Design the deck that carries the battery on a racing quadcopter. The origin is the middle of the frame, with the nose towards -x.

It rests on four 6 mm posts with M3 threads, at (-40, ±16.25) and (38.5, ±11.25). Two upright camera plates push tabs up into it, each 5 mm long, 2 mm thick and 1.8 mm tall, centred at (-31.5, ±15.05). A separate nose plate lies on top of it back to x = -21 and takes the heads of the two front screws.

The battery, 75 x 35 mm and 180 g, lies flat behind that plate under a strap that goes round the deck. A hand may press in the middle with 100 N, and nothing may stay bent. Between the front posts, the camera's lens looks up at as much as 50 degrees. An antenna and the power lead are tied down near the tail.

It should be light and stand rain. 2,000 a year.

The hand load governs. Over the 78.5 mm between posts I treat the plate as pinned at its ends. The worst place for the load is across the honeycomb windows, about 5 mm behind the middle, where 10.1 mm of width is left. In 2 mm sheet that sees 1,920 N mm on 6.7 mm³, or about 285 MPa. That calls for 7075-T6, with a yield near 500 MPa; I rout and anodise it.

The plate narrows to a 21.8 mm waist, where the strap goes round. Windows 6.8 mm across flats save mass, and the outer rows are cut off to keep a rim of at least 2.5 mm.

The rear holes are countersunk, so the screw heads stand only 0.2 mm proud under the battery. The front ones are plain, since the nose plate takes those heads. Between the front ears a notch runs back to x = -30, to open the lens's view upward. The tabs get slots 5.05 x 2.1 mm with relieved corners, and two small slots near the tail take cable ties.

CAD program (CadQuery, mm):

```python
"""Top plate."""

import math
import cadquery as cq

PLATE_T = 2
INSIDE_R = 1  # corners of the windows in the plates
SUNK_HEAD_D = 6
TOP_HOLE_D, COUNTERSINK_D = 3.4, SUNK_HEAD_D  # the countersink takes under two thirds of the sheet
LEAD_IN = 0.3  # chamfer at the mouths of the front holes
FRONT_POST = (-40, 16.25)
REAR_POST = (38.5, 11.25)
EAR_R = 4.5
NOSE_NOTCH_X, NOSE_NOTCH_R, NOSE_NOTCH_ANGLE = -30, 4, 27
TAIL_NOTCH_X, TAIL_NOTCH_R, TAIL_NOTCH_ANGLE = 37, 3, 45
FLANK_ANGLE = 14  # the ears' outer edges, to the centre line
TIE_SLOT_X, TIE_SLOT_L, TIE_SLOT_W = 29, 5, 2  # for the cable ties of antenna and power lead
TOP_TIE_Y = 6.3
WAIST_R = 75
NUB_Y, NUB_R, NUB_BLEND_R = 11.3, 1.5, 1.2  # a nub on each side, level with the middle of the frame
HEX_AF, HEX_PITCH = 6.8, 8.9
HEX_FRONT_X, HEX_REAR_X, HEX_REAR_COUNT = -17.5, 2, 3
HEX_LIMIT_Y = 8.4  # the outer rows are cut off here
CAMERA_BAY = 28.1
TAB_X = -31.5
TAB_W = 5
RELIEF_D = 1.6
TAB_END_PLAY, TAB_SIDE_PLAY = 0.05, 0.1


def polar(radius, angle):
    return radius * math.cos(math.radians(angle)), radius * math.sin(math.radians(angle))


def both_sides(*points):
    return [(x, side * y) for x, y in points for side in (1, -1)]


TAB_SLOTS = both_sides((TAB_X, (CAMERA_BAY + PLATE_T) / 2))
TOP_TIE_SLOTS = both_sides((TIE_SLOT_X, TOP_TIE_Y))
HEX_CENTRES = [(HEX_FRONT_X, 0), *[(HEX_REAR_X + k * HEX_PITCH, 0) for k in range(HEX_REAR_COUNT)]]
HALF_HEX_CENTRES = [(x + HEX_PITCH / 2, polar(HEX_PITCH, 60)[1]) for x, _ in HEX_CENTRES[:-1]]


def edge(point, heading, offset=0):
    """A straight edge that passes offset to the left of point."""
    return cq.Vector(point) + cq.Vector(polar(offset, heading + 90)), cq.Vector(polar(1, heading))


def corners_of(*chain):
    """The corners (x, y, radius) of a chain: edge, radius, edge, radius, ..., edge."""
    corners = []
    for (a, way_a), radius, (b, way_b) in zip(chain[::2], chain[1::2], chain[2::2]):
        meet = a + way_a * ((b - a).cross(way_b).z / way_a.cross(way_b).z)
        corners.append((meet.x, meet.y, radius))
    return corners


def mirrored(corners):
    return [(x, -y, radius) for x, y, radius in reversed(corners)]


def fillet_corner(sketch, x, y, radius):
    """Fillet the corner of the sketch that is nearest to (x, y)."""
    return sketch.reset().vertices(cq.selectors.NearestToPointSelector((x, y, 0))).fillet(radius).reset()


def rounded_outline(corners):
    """A polygon through corners (x, y, radius) given clockwise, each filleted."""
    points = [(x, y) for x, y, _ in reversed(corners)]
    outline = cq.Sketch().polygon(points + points[:1])
    for x, y, radius in corners:
        outline = fillet_corner(outline, x, y, radius)
    return outline


def symmetric_outline(side):
    return rounded_outline(side + mirrored(side))


def cutter(sketch):
    return cq.Workplane("XY").placeSketch(sketch).extrude(PLATE_T)


def hex_window(limit=None):
    """A honeycomb cell, points across the frame; limit cuts its +y side off."""
    corner_r = HEX_AF / 2 / math.cos(math.radians(30))
    cell = cq.Sketch().polygon([polar(corner_r, angle) for angle in (30, 90, 150, 210, 270, 330, 30)])
    if limit is not None:
        cell = cell.push([(0, limit + HEX_AF / 2)]).rect(2 * HEX_AF, HEX_AF, mode="s")
    return cutter(cell.reset().vertices().fillet(INSIDE_R).reset())


def tab_slot():
    """The slot for a camera plate's tab, its corners relieved for the cutter"""
    length, width = TAB_W + TAB_END_PLAY, PLATE_T + TAB_SIDE_PLAY
    return cutter(
        cq.Sketch()
        .rect(length, width)
        .reset()
        .rarray(length - RELIEF_D, width, 2, 2)
        .circle(RELIEF_D / 2)
        .reset()
        .clean()
    )


NOSE_NOTCH = (edge((NOSE_NOTCH_X, 0), 90), NOSE_NOTCH_R, edge(FRONT_POST, 180 - NOSE_NOTCH_ANGLE, EAR_R), EAR_R)
TAIL_NOTCH = (EAR_R, edge(REAR_POST, 180 + TAIL_NOTCH_ANGLE, EAR_R), TAIL_NOTCH_R, edge((TAIL_NOTCH_X, 0), -90))
FRONT_FLANK = edge(FRONT_POST, -FLANK_ANGLE, EAR_R)

side = corners_of(*NOSE_NOTCH, FRONT_FLANK, WAIST_R, edge(REAR_POST, FLANK_ANGLE, EAR_R), *TAIL_NOTCH)
deck = symmetric_outline(side).push(both_sides((0, NUB_Y))).circle(NUB_R).reset().clean()
for x, y in both_sides((-NUB_R, NUB_Y), (NUB_R, NUB_Y)):
    deck = fillet_corner(deck, x, y, NUB_BLEND_R)

window = hex_window().val()
half_window = hex_window(HEX_LIMIT_Y - HALF_HEX_CENTRES[0][1])
half_window_mirrored = half_window.mirror("XZ").val()
half_window = half_window.val()
slot = tab_slot().val()

plate = (
    cq.Workplane("XY")
    .placeSketch(deck)
    .extrude(PLATE_T)
    .pushPoints(HALF_HEX_CENTRES)
    .eachpoint(lambda at: half_window.moved(at), combine="cut")
    .pushPoints([(x, -y) for x, y in HALF_HEX_CENTRES])
    .eachpoint(lambda at: half_window_mirrored.moved(at), combine="cut")
    .pushPoints(HEX_CENTRES)
    .eachpoint(lambda at: window.moved(at), combine="cut")
    .pushPoints(TAB_SLOTS)
    .eachpoint(lambda at: slot.moved(at), combine="cut")
    .pushPoints(TOP_TIE_SLOTS)
    .slot2D(TIE_SLOT_L, TIE_SLOT_W)
    .cutBlind(PLATE_T)
)
plate = (
    plate.faces(">Z")
    .workplane(origin=(0, 0, PLATE_T))
    .pushPoints(both_sides(FRONT_POST))
    .cskHole(TOP_HOLE_D, TOP_HOLE_D + 2 * LEAD_IN, 90)
    .pushPoints(both_sides(REAR_POST))
    .cskHole(TOP_HOLE_D, COUNTERSINK_D, 90)
)

result = plate
```
